When a 57 kg running robot topples to its left, the top of the thigh hits the road. This pad takes the first blow there.

Datum: hip axis, with x forward, z up and y outward from the thigh's mid-plane.

- Thigh: 44 mm thick (y = -22 to 22), outer edge rounded 8 mm. Its top is a 64 mm radius about the axis. Below, it narrows to x = -22 at z = -110 behind and x = 55 at z = -90 in front.
- Bearing boss on the outer face: 48 mm diameter about the axis, up to y = 26. In its middle a 29 mm steel cap turns with the knee and stands out to y = 26.5; the pad must not rub on it.
- Cover screws lie under the pad at (x, z) = (-40, 40), (-43, -43) and (55.5, -34). The pad must come off by hand to reach them.
- Cable loops hang inboard of the thigh and move with the hip, so nothing may reach beyond y = -22.
- Outdoor use, dry and dusty.
- 100 a year.

A sideways fall can land on the flat of the thigh or on its rounded edge, so the pad is a cap that covers both. I mould it in foam, because the hollow that fits the thigh and boss would be slow to carve from a block.

It covers about 155 x 185 mm. The rim wraps round the thigh's edge and stops at y = -20, 2 mm short of the thigh's inner face. Over the middle of the flat face the foam is 18 mm thick. It thins to about 12 mm at the top of the flat and to only 6 mm over the rounded edge there, so a fall on that edge is cushioned far less. To give it about 12 mm too, the two top corners in HIP_PAD must rise from z = 73 to 79, and the share at y = 34 from 0.82 to 0.92. The rim then comes 6 mm nearer the pelvis when the leg swings out, so that gap must be checked first. Over the boss it is 13 mm, with a recess 1 mm larger in diameter and depth than the boss, which leaves 0.5 mm over the turning cap.

The outside narrows in steps to 58% of its outline at the outer face, so it leaves the mould freely and has no square edge to catch. Two shallow grooves cross that face. The hollow is plain, so hook-and-loop tape can hold the pad and let it off for the screws.

The part in CadQuery (millimetres):

```python
"""Left hip pad."""

import math
import cadquery as cq

THIGH = 400
THIGH_HALF = 22
THIGH_EDGE = 8
THIGH_OUTLINE = [(0, 0, 64), (-62, -110, -40), (4, -THIGH, 26), (25, -365, 30), (115, -90, -60)]
CRANK_BOSS = 48
CRANK_BOSS_TOP = 26
HIP_PAD = [(77, 30), (36, 73), (-36, 73), (-75, 32), (-75, -60), (-48, -108), (70, -112), (80, -60)]
HIP_PAD_STEPS = [(-20, 1), (20, 0.97), (34, 0.82), (40, 0.58)]  # y, and the share of the outline there


def across_y(at):
    return cq.Workplane("XZ", origin=(0, at, 0))


def belt(plane, *circles):
    """The outline of a belt laid anticlockwise round circles (u, v, radius); a negative radius is a hollow, 0 a corner."""
    runs = []
    for (u0, v0, r0), (u1, v1, r1) in zip(circles, circles[1:] + circles[:1]):
        a = math.atan2(v1 - v0, u1 - u0) + math.asin((r0 - r1) / math.hypot(u1 - u0, v1 - v0))
        u, v = math.sin(a), -math.cos(a)
        runs.append(((u0 + u * r0, v0 + v * r0), (u1 + u * r1, v1 + v * r1)))
    outline = plane.moveTo(*runs[0][0])
    for (_, end), (after, _) in zip(runs, runs[1:] + runs[:1]):
        outline = outline.lineTo(*end)
        if math.dist(end, after) > 1e-6:
            outline = outline.tangentArcPoint(after, relative=False)
    return outline.close()


def hip_pad_room():
    thigh = (
        belt(across_y(-THIGH_HALF), *THIGH_OUTLINE)
        .extrude(-2 * THIGH_HALF)
        .faces(">Y")
        .edges()
        .fillet(THIGH_EDGE - 1)
    )
    boss = across_y(THIGH_HALF).circle((CRANK_BOSS + 1) / 2).extrude(-(CRANK_BOSS_TOP + 1 - THIGH_HALF))
    return thigh.union(boss)


def hip_pad_blank():
    sections = []
    for y, share in HIP_PAD_STEPS:
        corners = [(x * share, (z + 15) * share - 15) for x, z in HIP_PAD]
        section = cq.Sketch().polygon(corners + corners[:1]).vertices().fillet(22 * share).reset()
        sections.append(section.moved(cq.Location(cq.Vector(0, 0, -y))))
    return cq.Workplane("XZ").placeSketch(*sections).loft(ruled=True)


def make_hip_pad():
    seams = across_y(38).pushPoints([(0, 5), (0, -40)]).rect(130, 4).extrude(-3)  # quilted seams
    return hip_pad_blank().cut(seams).cut(hip_pad_room())


result = make_hip_pad()
```
